- Carries a track's two toothed plates on a gearmotor shaft, and sets them in line with the track.
- Datum: the shaft's end, z = 0, with z pointing outward.
- Shaft: 6 mm, 5.5 over its flat. The flat runs from z = -12 to 0. The gearbox boss ends at z = -15 and must not be touched.
- Inner plate: z = 0 to 2, with a hexagonal hole 16.25 mm across flats that takes the torque.
- Outer plate: its inside face is at z = 34, held by a central M5 x 12 screw through 2 mm of plate.
- Three pillars join the plates and leave a space 21 mm in diameter between them.
- Torque up to 1.5 N m in both directions; track pull 58 N at z = 18.
- It must come off with hand tools. Splashes and grit.
- 1,200 a year.

The inner plate's hexagonal hole suggests the stock: 16 mm hexagon bar in aluminium 6061-T6, which needs no milling to drive the plate. The hexagon is kept for 19 mm, through the plate and 3 mm beyond. The rest is turned to 14 mm, well clear of the pillars.

The shaft enters a 6.02 mm H7 bore 14 mm deep. Its end stops on the bore's flat floor, so the plates line up without measuring, and 1 mm remains to the gearbox boss.

Two M4 set screws bear on the flat, 4.5 and 10.5 mm from the open end. At 1.5 N m their flat tips, 2.5 mm across and so working at most 1.25 mm off centre, share roughly 1,200 N. The hexagon gives each one 5 mm of wall to thread into.

The hub is 48 mm long, so its far end meets the outer plate. An M5 thread 12 mm deep takes the plate's screw. The cross holes are drilled before the bore is reamed, so the reamer clears their burrs.

The part in build123d (millimetres):

```python
"""Sprocket hub.

Here z = 0 is the hub's open end, 14 mm inward of the shaft's end that the brief measures from; z points outward in both.
"""

from build123d import *

UP = (Align.CENTER, Align.CENTER, Align.MIN)
DOWN = (Align.CENTER, Align.CENTER, Align.MAX)
EDGE = 0.3  # lead-in on turned pieces
TRACK_Y = 133
WINDOW_Y = 17
SHEET = 2
WALL_Y = 96
INSIDE_Y = WALL_Y - SHEET
PLATE_T = 2
PLATE_GAP = 2 * WINDOW_Y - PLATE_T  # each plate's teeth run in the middle of a row of windows in the track's links
PLATE_OUT_Y = TRACK_Y + PLATE_GAP / 2
DRIVE_HUB_Y = 101
DRIVE_HEX = 16
DRIVE_HEX_L = 19
DRIVE_HUB_D = 14
DRIVE_HUB_L = PLATE_OUT_Y - DRIVE_HUB_Y
HUB_SCREW = 5  # M5, through the outer plate
DRIVE_BORE = 6.02
END_THREAD_L = 12
SET_SCREWS = (4.5, 10.5)
END_PILOT = (4.2, 15)  # drilled before the tap: diameter, depth
SHAFT_L = 21
DRIVE_BORE_L = INSIDE_Y + SHAFT_L - DRIVE_HUB_Y  # the shaft's end stops on the bore's flat floor, which puts the teeth in line with the track

with BuildPart() as hub:
    with BuildSketch():
        RegularPolygon(DRIVE_HEX / 2, 6, major_radius=False)
    extrude(amount=DRIVE_HEX_L)
    Cylinder(DRIVE_HUB_D / 2, DRIVE_HUB_L, align=UP)
    with BuildSketch(Plane.XZ), Locations((0, DRIVE_HUB_L)):
        d, depth = END_PILOT
        Polygon((0, 0), (d / 2, 0), (d / 2, -depth), (0, -depth - 0.3 * d), align=None)
    revolve(axis=Axis.Z, mode=Mode.SUBTRACT)
    Cylinder(DRIVE_BORE / 2, DRIVE_BORE_L, align=UP, mode=Mode.SUBTRACT)
    with Locations((0, 0, DRIVE_HUB_L)):
        Cylinder(HUB_SCREW / 2, END_THREAD_L, align=DOWN, mode=Mode.SUBTRACT)
    ends = hub.edges().filter_by(GeomType.CIRCLE).group_by(Axis.Z)
    chamfer([*ends[0], ends[-1].sort_by(SortBy.RADIUS)[-1]], EDGE)
    with Locations(*[Location((0, 0, z), (90, 0, 0)) for z in SET_SCREWS]):
        Cylinder(4 / 2, DRIVE_HEX, align=UP, mode=Mode.SUBTRACT)

result = hub.part
```
